Two walls carry the drives, cutting deck and shell of a tracked slope mower of up to 210 kg; 600 a year. Points are (forward, up) in mm from the ground 33 mm behind the rear track axle.
- Gear motor: 126 mm round cover at (133, 364), 62 mm boss at (133, 300), M8 bolts at (83, 258), (183, 258), (67, 322), (199, 322).
- Deck pivots: 32 mm bosses at (390, 340), (650, 340).
- Actuator, partly through the wall: pin (424, 402), rod eye from (729, 416) to (624, 447).
- 80 mm fan breathing through the wall at (−94, 413), M4 on a 71.5 square.
- 1.5 mm bulkhead rising through (−38, 266) at 83.5 degrees, with 17 mm tabs there and 238 further up.
- Actuator cover: M6 at (469, 353), (732, 367), (726, 481).
- Roof edge from (−12, 566) to (731, 523); nose tip (845, 303).
- Rear cover between the walls, from (−187, 325) by (−176, 489) and (−160, 507) up to the roof; battery bay's floor from the cover's foot to the bulkhead at (−41, 240).
- Track beam's top at height 158; its shelf ends at 660 forward. M16 axle nuts at height 115, and 33, 365 and 698 forward, need a socket from inboard.
- Front towing point.

Nearly every requirement is a hole or an edge, so I make the wall one flat laser-cut plate of 3 mm mild steel. Without folds it has no hand, and one drawing serves both sides.

The lower edge runs at height 138. An M16 nut's corners reach 129, so a socket passes below the wall. Ahead of the beam's shelf the edge steps up to about 248 and clears the front axle as well.

The actuator gets a window from 411 to 744 forward and 374 to 481 up, with 6 mm corner radii. The fan breathes through 16 radial slots, none wider than 9 mm, so the wall itself is the grille.

Two slots, 0.4 mm longer than the bulkhead's 17 mm tabs, set its height for welding. They are 3 mm wide for its 1.5 mm sheet, so the welding jig must hold it fore and aft. Three 5 mm holes take jig pins, and a 20 mm hole near the nose is for towing. The gear motor's round openings have 1 mm of play, and so have its four M8 bolts in their 9 mm holes. It can therefore sit up to 0.5 mm off its place, where the bolts clamp it.

CAD program (CadQuery, mm):

```python
"""Side plate."""

from math import cos, radians, sin, sqrt
import cadquery as cq

SIDES = (-1, 1)
SKIN = 1.52
WALL = 3.04
CLEAR = {3: 3.4, 4: 4.5, 5: 5.5, 6: 6.6, 8: 9, 10: 11, 12: 13.5}  # clearance holes
SHOULDER, BROW, CHIN = (-12, 566), (731, 523), (845, 303)  # corners of the side plate: top rear, top front, nose tip
SIDE_FOOT = [(-188, 324), (-38, 234), (-35, 138), (662, 138), (665, 248), (709, 299)]  # its lower edge, which leaves the axle nuts open to a socket
SIDE_TAIL = [(-161, 508), (-177, 489)]
SIDE_CORNER_R = 4
TOW_HOLE, TOW_HOLE_D = (708, 318), 20
JIG_HOLES, JIG_HOLE_D = [(568, 505), (636, 497), (760, 331)], 5
FAN_AT = (-94, 413)
FAN_PITCH = 71.5
VENT_SLOTS, VENT_ROOT, VENT_TIP, VENT_EYE_D = 16, (18, 1.8), (35.5, 4.5), 5  # each slot: distance and radius of its two ends
BULKHEAD_AT, BULKHEAD_ANGLE = (-38, 266), 83.5  # rear face of the bulkhead at its lower tab
TABS, TAB_W, TAB_PLAY = (0, 238), 17, 0.2  # measured up the bulkhead
WINDOW = [(411, 374), (520, 374), (570, 388), (744, 392), (744, 440), (690, 468), (530, 481), (411, 473)]  # for the actuator
WINDOW_R = 6
BOX_AT = (581, 416)
BOX_H = 141
BOX_TILT = 3
BOX_TABS, BOX_TAB = [(-115, -1), (148, -1), (148, 1)], (32, 24)  # the actuator cover's screw tabs: place along the cover, at its bottom or top
SPROCKET_AT = (133, 300)
MOTOR_RISE = 64
CAP_D = 126
OUTPUT_BOSS_D = 62
GEARBOX_BOLTS = [(-50, -42), (50, -42), (-66, 22), (66, 22)]
PIVOT_XS, PIVOT_Z = (390, 650), 340  # rear and front deck pivots
BOSS_NECK_D = 32


def sloped(at, angle):
    """The plane through the point (x, z) whose own x axis rises by angle; its y is the mower's."""
    a = radians(angle)
    return cq.Plane((at[0], 0, at[1]), (cos(a), 0, sin(a)), (-sin(a), 0, cos(a)))


def spot(plane, *local):
    return plane.toWorldCoords(local)


def xz(point):
    return point.x, point.z


BULKHEAD = sloped(BULKHEAD_AT, BULKHEAD_ANGLE)
PIVOTS = [(x, PIVOT_Z) for x in PIVOT_XS]
BOX = sloped(BOX_AT, BOX_TILT)
BOX_SCREWS = [xz(spot(BOX, x, 0, way * (BOX_H / 2 - SKIN - BOX_TAB[1] / 2))) for x, way in BOX_TABS]
FAN_SCREWS = [(FAN_AT[0] + a * FAN_PITCH / 2, FAN_AT[1] + b * FAN_PITCH / 2) for a in SIDES for b in SIDES]
GEARBOX_SCREWS = [(SPROCKET_AT[0] + x, SPROCKET_AT[1] + z) for x, z in GEARBOX_BOLTS]
MOTOR_AT = (SPROCKET_AT[0], SPROCKET_AT[1] + MOTOR_RISE)


def vent_slot():
    """A slot with round ends of different radii, pointing forward from the fan's centre."""
    (x1, r1), (x2, r2) = VENT_ROOT, VENT_TIP
    c = (r1 - r2) / (x2 - x1)
    s = sqrt(1 - c**2)
    return (
        cq.Workplane("XZ", origin=(FAN_AT[0], 0, FAN_AT[1]))
        .moveTo(x1 + r1 * c, r1 * s)
        .lineTo(x2 + r2 * c, r2 * s)
        .threePointArc((x2 + r2, 0), (x2 + r2 * c, -r2 * s))
        .lineTo(x1 + r1 * c, -r1 * s)
        .threePointArc((x1 - r1, 0), (x1 + r1 * c, r1 * s))
        .close()
        .extrude(WALL, both=True)
    )


plate = (
    cq.Workplane("XZ")
    .polyline([*SIDE_FOOT, CHIN, BROW, SHOULDER, *SIDE_TAIL])
    .close()
    .extrude(WALL / 2, both=True)
    .edges("|Y")
    .filter(lambda e: e.Center().z < BROW[1] - 1)  # all corners below the brow
    .fillet(SIDE_CORNER_R)
)

window = cq.Workplane("XZ").polyline(WINDOW).close().extrude(WALL, both=True).edges("|Y").fillet(WINDOW_R)
plate = plate.cut(window)

vent = vent_slot()
for k in range(VENT_SLOTS):
    plate = plate.cut(vent.rotate((FAN_AT[0], 0, FAN_AT[1]), (FAN_AT[0], 1, FAN_AT[1]), k * 360 / VENT_SLOTS))

tabs = (
    cq.Workplane(BULKHEAD)
    .pushPoints([(up, 0, -SKIN / 2) for up in TABS])
    .box(TAB_W + 2 * TAB_PLAY, 2 * WALL, WALL)
)
plate = plate.cut(tabs)

holes = [([FAN_AT], VENT_EYE_D),
         ([MOTOR_AT], CAP_D + 1), ([SPROCKET_AT], OUTPUT_BOSS_D + 1), (GEARBOX_SCREWS, CLEAR[8]), (FAN_SCREWS, CLEAR[4]),
         (PIVOTS, BOSS_NECK_D + 0.3), (BOX_SCREWS, CLEAR[6]), ([TOW_HOLE], TOW_HOLE_D), (JIG_HOLES, JIG_HOLE_D)]
for places, d in holes:
    plate = plate.cut(cq.Workplane("XZ").pushPoints(places).circle(d / 2).extrude(WALL, both=True))

result = plate
```
